- Sits on top of a robot's main shaft and does two jobs: it drives one side brush by belt, and turns a toothed neighbour the opposite way for the other brush.
- Heights are from the shaft's shoulder. Above it the shaft is 1.6 in diameter, knurled, 6.6 long.
- Neighbour: acetal, 20 teeth, module 0.5, 20° pressure angle, axis 10 mm away, teeth from 0 to 2.5. Same speed.
- Belt: round rubber, 1.2 in diameter, centre at 4.8, to a pulley of 18 pitch diameter 62 mm away.
- The shaft turns at 353 rpm; the brush should turn at about 160.
- A jammed brush makes its belt slip, at about 2 mN m on this shaft.
- A fixed boss ends 0.2 below the shoulder.
- 200,000 a year.

Both jobs fit in one nylon moulding, 6.3 high. Equal speed at 10 mm of centre distance gives 20 teeth of module 0.5, and nylon suits an acetal partner. A slipping belt loads the teeth with only 2 / 5 = 0.4 N, so the 2.5 face is ample.

For the brush, 18 × 160 / 353 is about 8, so the belt runs on 8 mm of pitch diameter. The groove is round, to fit the belt, and 0.9 deep: the belt sits three quarters in it, which keeps it from climbing out easily, yet it still slips when the brush jams.

The grooved part is 8.6 in diameter, just inside the teeth's root circle of 8.75, so the teeth draw straight out of the mould. Only the groove needs slides, two of them. The 1.55 bore presses on the 1.6 end over the full height, which keeps the belt's pull from tilting the pulley.

The model, in CadQuery:

```python
"""Drive pulley, in the robot's own heights: the shaft's shoulder is at z = 35.4."""

from math import acos, cos, degrees, pi, radians, sin, tan
import cadquery as cq

LEAD = 0.3
END_BORE = 1.55
MODULE = 0.5
PRESSURE = 20
BACKLASH = 0.1
PULLEY_TEETH = 20
BELT_D = 1.2
BELT_Z = 40.2
SMALL_PULLEY_D = 8
PULLEY_W = 3
PULLEY_GEAR_Z = (35.4, 37.9)


def polar(r, angle):
    return r * cos(radians(angle)), r * sin(radians(angle))


def turned(profile):
    """Revolves a profile of (r, z) about the upright axis."""
    return cq.Workplane("XZ").polyline(profile).close().revolve(360, (0, 0, 0), (0, 1, 0))


def bore(d, mouth, end):
    """A straight moulded hole with a lead-in at its mouth."""
    r = d / 2
    return turned([(0, mouth), (r + LEAD, mouth), (r, mouth + LEAD), (r, end), (0, end)])


def teeth(workplane, count, module=MODULE):
    """Involute spur outline with one tooth on +x."""
    pitch = module * count / 2
    base, tip, root = pitch * cos(radians(PRESSURE)), pitch + module, pitch - module * 1.25
    involute = lambda r: tan(acos(base / r)) - acos(base / r)
    thickness = module * pi / 2 - BACKLASH / 2
    half = lambda r: degrees(thickness / 2 / pitch + involute(pitch) - involute(max(r, base)))
    start, step = max(base, root), 360 / count
    middle = (start + tip) / 2
    outline = workplane.moveTo(*polar(root, -half(start)))
    for k in range(count):
        a = k * step
        outline = (
            outline.lineTo(*polar(start, a - half(start)))
            .threePointArc(polar(middle, a - half(middle)), polar(tip, a - half(tip)))
            .threePointArc(polar(tip, a), polar(tip, a + half(tip)))
            .threePointArc(polar(middle, a + half(middle)), polar(start, a + half(start)))
            .lineTo(*polar(root, a + half(start)))
            .threePointArc(polar(root, a + step / 2), polar(root, a + step - half(start)))
        )
    return outline.close()


def belt_groove(pitch_d):
    r, flank = pitch_d / 2, BELT_D / 2
    return (
        cq.Workplane("XZ")
        .moveTo(r, BELT_Z - flank)
        .lineTo(r + 1, BELT_Z - flank - 0.25)
        .lineTo(r + 1, BELT_Z + flank + 0.25)
        .lineTo(r, BELT_Z + flank)
        .threePointArc((r - flank, BELT_Z), (r, BELT_Z - flank))
        .close()
        .revolve(360, (0, 0, 0), (0, 1, 0))
    )


bore_d = END_BORE

top = BELT_Z + PULLEY_W / 2
gear = teeth(cq.Workplane("XY", origin=(0, 0, PULLEY_GEAR_Z[0])), PULLEY_TEETH).extrude(
    PULLEY_GEAR_Z[1] - PULLEY_GEAR_Z[0]
)
post = (
    cq.Workplane("XY", origin=(0, 0, PULLEY_GEAR_Z[1]))
    .circle((SMALL_PULLEY_D + 0.6) / 2)
    .extrude(top - PULLEY_GEAR_Z[1])
)

result = (
    gear.union(post)
    .cut(belt_groove(SMALL_PULLEY_D))
    .cut(bore(bore_d, PULLEY_GEAR_Z[0], top))
)
```
